- Three of these make the round wall of a light drum that stiffens a shaking table from below. Thirty a year.
- Datum: the drum's centre; heights from the table's underside.
- Above: the table. Below: a belly plate 360 mm down. Both are aluminium and welded on.
- Between segments stand three flat plates, 120° apart, each 400 mm wide and 950 to 995 mm from the centre.
- A rib meets the middle of the inside. Brackets that carry a floor meet the outside at a radius of 990, with gussets or a rib behind them.
- Load: up to 37 kN of upright shear at each end, reversing.
- Every kilogram moves with the table.

The wall carries shear between table and belly plate, and mass counts. At 12 mm the ends see 37,000 / (360 x 12) = 9 MPa. The brackets' loads don't need a thicker wall, since ribs and gussets back them.

I laser cut a flat blank of 5052-H32, which welds well, and roll it to an outer radius of 990. That stretches the skin by only 6 / 984 = 0.6%, so it can be rolled cold.

The arc is 96.4°. It ends where the inner corner touches the edge of the flat plate, 200 mm from that plate's middle. As the end is cut square to the wall, the outer corner stands 2.5 mm off. That groove opens by only 12°, too narrow for a MIG torch to fuse a 12 mm wall down to the root. So the welder first grinds a 45° bevel on the outside of each end, down to a land of 2 mm, and after welding grinds out the root from inside and welds that too. There are no holes, so all three pieces are alike whatever is welded to them.

The part in FreeCAD (millimetres):

```python
"""Drum segment. z points up from the wall's lower edge, on the belly plate; the table's underside is at z = 360."""

import math

import FreeCAD as App
import Part
from FreeCAD import Vector

DRUM_R = 990
DRUM_T = 12
DRUM_H = 360
CHEEK_W = 400
DRUM_GAP = math.degrees(math.asin(CHEEK_W / 2 / (DRUM_R - DRUM_T)))


def rectangle(x0, x1, z0, z1):
    points = [Vector(x0, 0, z0), Vector(x1, 0, z0), Vector(x1, 0, z1), Vector(x0, 0, z1)]
    return Part.Face(Part.makePolygon(points + points[:1]))


def make_drum_segment():
    profile = rectangle(DRUM_R - DRUM_T, DRUM_R, 0, DRUM_H)
    return profile.revolve(Vector(0, 0, 0), Vector(0, 0, 1), 120 - 2 * DRUM_GAP)


result = make_drum_segment()
Part.show(result)
```
